When the owner lifts the dust bin out of a robot vacuum, nothing may fall back out through its inlet, which is 57 mm wide and 13 mm high with its lower edge 10 mm above the bin's outer floor. A closure on the inside of that nearly upright front wall has to open by itself in the air stream as soon as the blower, which can pull 6,000 Pa, starts, and fall shut when it stops. The wall is plain up to the rim, 56 mm above the same floor; the closure meets dust, hair and now and then damp, works several times a day for years, and 100,000 are needed a year.

A hanging sheet of rubber does this with no hinge or spring. EPDM stays supple for years and doesn't mind damp. At 0.5 mm it is limp enough for the air to lift: full suction on the inlet's 741 mm² is 4.4 N, against a weight of about a gram.

The sheet is 64 x 24 mm. It is glued along its top 5 mm, with its upper edge 31.5 mm above the bin's floor. That leaves 3.5 mm of free rubber above the inlet, which keeps the glue clear of the opening. The sheet bends at the glue's lower edge and pulls at it in peel each time, but lightly: even the full 4.4 N over 64 mm is only 0.07 N/mm, and a sound bond to rubber holds 1 N/mm or more. It overlaps the opening by 3.5 mm at the sides and 2.5 mm below, which keeps dust in when it hangs shut.

A flat outline like this is cut from sheet on a steel-rule die. The corners are rounded to 2 mm so that they don't curl or tear.

The model, in FreeCAD:

```python
"""Bin flap, lying flat: its upper edge is on y = 0, it hangs toward -y, and its face on z = 0 goes against the bin's wall."""

import FreeCAD as App
import Part
from FreeCAD import Vector

THROAT_HALF = 32
FLAP_T = 0.5


def plate(x0, x1, y0, y1, radius, start, end):
    block = Part.makeBox(x1 - x0, y1 - y0, end - start, Vector(x0, y0, start))
    corners = [e for e in block.Edges if abs(e.Vertexes[0].Z - e.Vertexes[1].Z) > 1e-6]
    return block.makeFillet(radius, corners)


FLAP_H = 24

flap = plate(-THROAT_HALF, THROAT_HALF, -FLAP_H, 0, 2, 0, FLAP_T)

result = flap
Part.show(result)
```
